Thirty steel balls of 2.5 mm run on a 34.2 mm circle between two grooved washers, and they must be kept apart and reach the assembly line as one unit that can be handled either way up. The washers' flat faces lie 1.0 mm to each side of the plane of the ball centres; inside is a steel seat 30.7 mm across, outside a sleeve of 40.3 mm bore. The washers carry all the thrust, the piece only travels round with the balls in grease at hand speed, and 200,000 are needed a year.

The cage carries no thrust but has to give as the balls snap in, so it is moulded in PA6.

It is a flat ring 1.6 mm thick, which leaves 0.2 mm to each washer. The 30.9 mm bore centres it on the seat with 0.1 mm play all round, and the 38.6 mm outside stays 0.85 mm clear of the sleeve.

Each pocket is 2.7 mm across, so the ball turns freely. On each face two lips, 0.25 mm thick, narrow the mouth to 2.3 mm. The ball passes with 0.2 mm of squeeze and is then held both ways. The lips of one face lie crosswise to those of the other. Each half of the mould can therefore form the space behind the opposite lips and still draw straight out.

Neighbouring pockets are 0.87 mm apart. The thinnest wall is the 0.3 mm between pocket and bore, which the mould must fill.

CAD program (CadQuery, mm):

```python
"""Ball cage."""

import math

import cadquery as cq

BALL_COUNT = 30
BALL_R = 17.1
SEAT_R = 15.35
CAGE_R, CAGE_T, POCKET_D, POCKET_MOUTH, POCKET_LIP = 19.3, 1.6, 2.7, 2.3, 0.25  # the balls snap in
PLAY = 0.1


def pocket_cores(side):
    """The pockets as seen from one face; the flats leave two lips there, crosswise to those of the other face."""
    r, y = POCKET_D / 2, POCKET_MOUTH / 2
    x = math.sqrt(r**2 - y**2)
    core = (
        cq.Workplane("XY", origin=(0, 0, side * CAGE_T / 2))
        .moveTo(-x, -y)
        .lineTo(x, -y)
        .threePointArc((r, 0), (x, y))
        .lineTo(-x, y)
        .threePointArc((-r, 0), (-x, -y))
        .close()
        .extrude(side * (POCKET_LIP - CAGE_T))
        .rotate((0, 0, 0), (0, 0, 1), 45 - 45 * side)
        .val()
    )
    return (
        cq.Workplane("XY")
        .polarArray(BALL_R, 0, 360, BALL_COUNT)
        .eachpoint(lambda place: core.moved(place))
    )


cage = (
    cq.Workplane("XY", origin=(0, 0, -CAGE_T / 2))
    .circle(CAGE_R)
    .circle(SEAT_R + PLAY)
    .extrude(CAGE_T)
)
for side in (-1, 1):
    cage = cage.cut(pocket_cores(side), clean=False)

result = cage
```
